Sixteen upright battery cells, eight plus ends and eight minus ends, must be joined electrically on the underside of a submarine's pack, where up to 20 A flows from one eight to the other. From the middle of the pattern they stand in four rows 19.5 mm apart, four to a row at 22.5 mm, with alternate rows shifted 5.6 mm to opposite sides; seen from below with the rows running up the page, the leftmost is shifted up. Each cell's end lies 1.1 mm behind the face of an insulating holder and is reached through a 12 mm window; the next row beyond each end belongs to other groups and must not be touched. The air is dry, the joints are permanent, and sixty are needed a year.

Joining both eights with one sheet gives the current the whole width to cross. The plate is 70.5 x 92 x 0.4 mm. Over the 39 mm between the two groups its resistance is about 0.14 µΩm x 0.039/(0.092 x 0.0004) = 0.15 mΩ. At 20 A that is 0.06 W, so copper is not needed. Nickel-plated steel strip also welds readily to the steel cell ends.

The plate lies flat on the holder, and sixteen dimples reach in 1.1 mm to the cells. Each has a 6 mm flat for the weld and is 8.2 mm wide at its base, which leaves 1.9 mm all round in its window. The sheet ends 6 mm beyond the outer rows' centres, well short of the next groups' windows.

The outline is punched, and a simple punch and die form the dimples. Thin strip takes this shallow draw without a costly tool.

The part in CadQuery (millimetres):

```python
"""Bus plate."""

import cadquery as cq

CELL_PITCH = 22.5
ROW_PITCH = 19.5
ROWS = 26
CELLS_A_ROW = 4
BUS_T = 0.4
LIP = 1
CELL_BED = 0.1
DIMPLE_D = 6
DIMPLE_H = LIP + CELL_BED
BUS_W = 92
BUS_LAP = 6


def row_x(row):
    return (row - (ROWS - 1) / 2) * ROW_PITCH


CELLS = [(row_x(row), (k - (CELLS_A_ROW - 1) / 2 + (0.25 if row % 2 else -0.25)) * CELL_PITCH) for row in range(ROWS) for k in range(CELLS_A_ROW)]
LOWER = 1


def under_rows(rows, middle):
    """The cells of these rows, from a plate's middle."""
    return [(x - middle, y) for k, (x, y) in enumerate(CELLS) if k // CELLS_A_ROW in rows]


BUS_PLATE = (3 * ROW_PITCH + 2 * BUS_LAP, BUS_W, under_rows(range(4), row_x(1.5)))


def make_dimpled(length, width, cells, hand):
    """A dimple reaches each cell through its window."""
    cone = cq.Solid.makeCone(DIMPLE_D / 2 + DIMPLE_H, DIMPLE_D / 2, DIMPLE_H)
    dimples = (
        cq.Workplane("XY")
        .pushPoints([(x, hand * y) for x, y in cells])
        .eachpoint(lambda loc: cone.moved(loc), useLocalCoordinates=True)
    )
    return (
        cq.Workplane("XY")
        .box(length, width, BUS_T, centered=(True, True, False))
        .union(dimples.translate((0, 0, BUS_T)))
        .cut(dimples)
    )


result = make_dimpled(*BUS_PLATE, LOWER)
```
